Three motor leads lie in the hollow front right arm of a quadcopter, and this part shuts them in from below. The datum is the arm's hinge axis, with x along the arm and y toward the nose.

The arm is an inverted channel with 1 mm walls. Outside it measures 13.2 mm at x = 18 and tapers to 8.8 mm at x = 73.5. Round the hinge axis stands a hollow root 13 mm across. From there to about x = 20 thicker walls narrow the channel: it runs from y = -2.8 to 5.1 at x = 8, and from y = -3.5 to 6.6 at x = 15. It ends in a round motor cup, 17 mm across inside, centred at (87, 1.6), whose rim hangs 1.7 mm below the arm's lower edge. A landing leg 9.4 mm wide stands through the cup's edge, 7 mm from the cup's centre and turned 50° from x toward the nose. Bosses for 1.4 mm screws with 2.7 mm heads wait at (24, 4.1), (54, 3) and (87, 1.6). The cover bears only knocks from below. 100,000 a year.

Nothing loads this part but knocks, so it is a plain ABS plate 1.2 mm thick, moulded between two tool halves. Its underside follows the arm's lower edge, so the closed arm reads as one body. Only in the cup does it lie deeper, 1.7 mm above the rim.

The plate lies inside the channel with 0.15 to 0.2 mm of play on each side, since draft makes the arm's walls a little thicker than 1 mm there. That makes it 10.2 mm wide at x = 24 and 6.3 mm at x = 73.5. It ends in a disc of 16.7 mm that closes the cup, with a notch 9.9 mm wide for the leg. Its other end narrows with the neck and is cut to an arc of 13.2 mm diameter round the hinge root.

A 1.2 mm plate cannot hide a screw head, so at each screw a hub rises into the arm. The counterbore is 3 mm wide and leaves 1 mm under the head. The two heads along the arm end flush with the underside. The one below the motor sits in a shallower recess and stands 0.8 mm proud of the plate, still 0.9 mm inside the cup's rim.

The model, in CadQuery:

```python
"""Front right cover. The tables describe the left arm, whose y points to the tail; the last step mirrors the cover, so that y points to the nose."""

import cadquery as cq

WALL = 1.2  # this plate
THIN = 1.0  # the arm's walls
CORE_DRAFT = 0.6  # ribs, bosses and bores
PLAY = 0.2  # beside the arm's walls
SNUG = 0.1  # between mouldings that stay
CLEAR = 1.6
SINK = 3.0
MOTOR = (87, -1.6)
SCREWS = [(24, -4.1), (54, -3)]
ROWS = [(0, -6.4, 5, 0), (15, -8.2, 5, 0), (18, -8.2, 5, -1.2),  # x, y0, y1 and lower edge of the arm
        (73.5, -6, 2.8, 0.4), (77, -6.3, 3.1, 0.5), (80.2, -7.8, 4.6, 0.6)]
RING_D = 13
NECK_WALLS = [  # the neck's thick walls beside the channel; the first two overlap to form one side
    [(-3, -20), (22, -20), (22, -8), (8, -5), (-3, -3.4)],
    [(8.5, -20), (21.5, -20), (21.5, -7.4), (8.5, -5.6)],
    [(-3, 2.5), (8, 2.7), (15, 3.4), (21.5, 4.3), (21.5, 20), (-3, 20)],
]
CUP_D = 19.2
LEG_HEADING = -50  # from the front arm's direction
LEG_TOP = (7, 2.55, 4.6)
HUB_D = 4.6
HUB_H = 2.2
HUB_SINK = 1.2
CUP_HUB_DROP = 0.8


def peg(x, y, start, end, d):
    return cq.Workplane("XY", origin=(x, y, start)).circle(d / 2).extrude(end - start)


def underside(x):
    a, b = next(((a, b) for a, b in zip(ROWS, ROWS[1:]) if x <= b[0]), ROWS[-2:])
    return a[3] + (b[3] - a[3]) * (min(x, b[0]) - a[0]) / (b[0] - a[0])


def under_arm(lift=0):
    """All that lies below the arm's lower edge."""
    edge = [(row[0], row[3] + lift) for row in ROWS[1:]]
    points = [(-30, lift), *edge, (130, ROWS[-1][3] + lift), (130, -60), (-30, -60)]
    return cq.Workplane("XZ").polyline(points).close().extrude(40, both=True)


def cover_screws():
    x, y = MOTOR
    return [*((u, v, underside(u)) for u, v in SCREWS), (x, y, underside(x) - CUP_HUB_DROP)]


def build_cover():
    # closes the channel from below
    inset = THIN + PLAY + 0.05
    plan = [(row[0], row[1] + inset) for row in ROWS] + [(row[0], row[2] - inset) for row in reversed(ROWS)]
    leg = (
        cq.Workplane("XY")
        .box(10, 2 * LEG_TOP[2] + 0.7, 30)
        .edges("|Z")
        .fillet(2)
        .translate((LEG_TOP[0] + 2.3, 0, 0))
        .rotate((0, 0, 0), (0, 0, 1), LEG_HEADING)
        .translate((*MOTOR, 0))
    )
    cover = (
        cq.Workplane("XY", origin=(0, 0, -5))
        .polyline(plan)
        .close()
        .extrude(15)
        .cut(peg(0, 0, -6, 11, RING_D + 2 * SNUG))
        .union(peg(*MOTOR, -5, 10, CUP_D - 2 * (THIN + 0.25)))
        .cut(leg)
    )
    for points in NECK_WALLS:
        wall = (
            cq.Workplane("XY", origin=(0, 0, 10))
            .polyline(points)
            .close()
            .offset2D(PLAY, "intersection")
            .extrude(-13, taper=CORE_DRAFT)
        )
        cover = cover.cut(wall)

    cover = cover.intersect(under_arm(WALL))
    for x, y, z in cover_screws():
        cover = cover.union(peg(x, y, z - 1, z + HUB_H, HUB_D + 0.3))
    cover = cover.cut(under_arm())
    for x, y, z in cover_screws():
        cover = cover.cut(peg(x, y, z - 1, z + HUB_SINK, SINK))
        cover = cover.cut(peg(x, y, z, z + 3, CLEAR))
    return cover


left = build_cover()

result = left.mirror("XZ")
```
